Twelve heavy leads rise straight from the terminals of a drone's power board. Left alone, their weight and shaking would work on the terminals' pins. A block between the two rows of leads should hold them still.

It stands on two posts, 37 mm left and right of the middle, each with an M3 thread in its top. From the middle, each row lies 13 mm to the front or the back. In a row, leads of 9.5 mm stand at ±8.5 mm and leads of 6 mm at ±27 and ±47 mm.

An outer jaw, 110 mm long and 14 mm high, closes on each row. Three M4 screws, at 0 and ±37 mm and 9 mm above the posts, run from jaw to jaw and pass through your block.

A lead tugs with about 3 N in a 3 g jolt, and the two rows differ by 68 V. 300 a year.

The block must insulate and carry twelve grooves in two sizes, with screw ways that cross. At 300 a year that doesn't earn a mould, so it is laser-sintered in PA12.

It is 110 × 26 × 14 mm, so its long faces lie on the leads' axes and each lead gets half a groove here and half in a jaw. The grooves are 9 and 5.5 mm wide, 0.5 mm under the leads, which squeezes the insulation enough to hold 3 N by friction without cutting it.

Over each post a 3.4 mm hole has a 6.5 mm counterbore down to a 3 mm floor. The M3 head sits there, below the M4 screw that crosses 9 mm up. The cross holes are 4.5 mm.

Two windows of 24 × 11 mm save powder and weight. They leave 3 mm of wall behind the deepest grooves.

The model, in build123d:

```python
"""Lead clamp. It stands on two pillars, so that the leads' weight and shaking go into the floor and not into the terminals' pins."""

from build123d import *

TERMINAL_Y = 13
TERMINAL_X = (8.5, 27, 47)
POWER_LEADS, BOARD_POSTS = (9.5, 6, 6), (-37, 0, 37)  # the leads' diameters; x of the jaws' screws, of which the outer two cross over the pillars
LEAD_CLAMP = (110, 8, 14)
LEAD_PINCH = 0.5
JAW_SCREW_Z = 9
UP = (Align.CENTER, Align.CENTER, Align.MIN)
Y = Vector(0, 1, 0)
Z = Vector(0, 0, 1)


def four(x, y):
    return [(x, y), (-x, y), (-x, -y), (x, -y)]


def block(xs, ys, zs, mode=Mode.ADD):
    with Locations((min(xs), min(ys), min(zs))):
        Box(abs(xs[1] - xs[0]), abs(ys[1] - ys[0]), abs(zs[1] - zs[0]), align=Align.MIN, mode=mode)


def rod(at, way, d, length, mode=Mode.ADD):
    with Locations(Plane(at, z_dir=way)):
        Cylinder(d / 2, length, align=UP, mode=mode)


def drill(at, way, d, depth):
    rod(at, way, d, depth, Mode.SUBTRACT)


def clamp_ways():
    """The leads' grooves and the screws' holes, which the clamp and its jaws share."""
    with BuildPart() as ways:
        for x, d in zip(TERMINAL_X, POWER_LEADS):
            for at in four(x, TERMINAL_Y):
                rod(at, Z, d - LEAD_PINCH, LEAD_CLAMP[2])
        for x in BOARD_POSTS:
            rod((x, -30, JAW_SCREW_Z), Y, 4.5, 60)
    return ways.part


length, _, height = LEAD_CLAMP
with BuildPart() as clamp:
    block((-length / 2, length / 2), (-TERMINAL_Y, TERMINAL_Y), (0, height))
    with BuildSketch():
        with Locations([(side * sum(TERMINAL_X[:2]) / 2, 0) for side in (-1, 1)]):
            RectangleRounded(24, 11, 3)
    extrude(amount=height, mode=Mode.SUBTRACT)
    add(clamp_ways(), mode=Mode.SUBTRACT)
    for x in BOARD_POSTS[::2]:
        drill((x, 0, 0), Z, 3.4, height)
        drill((x, 0, 3), Z, 6.5, height)

result = clamp.part
```
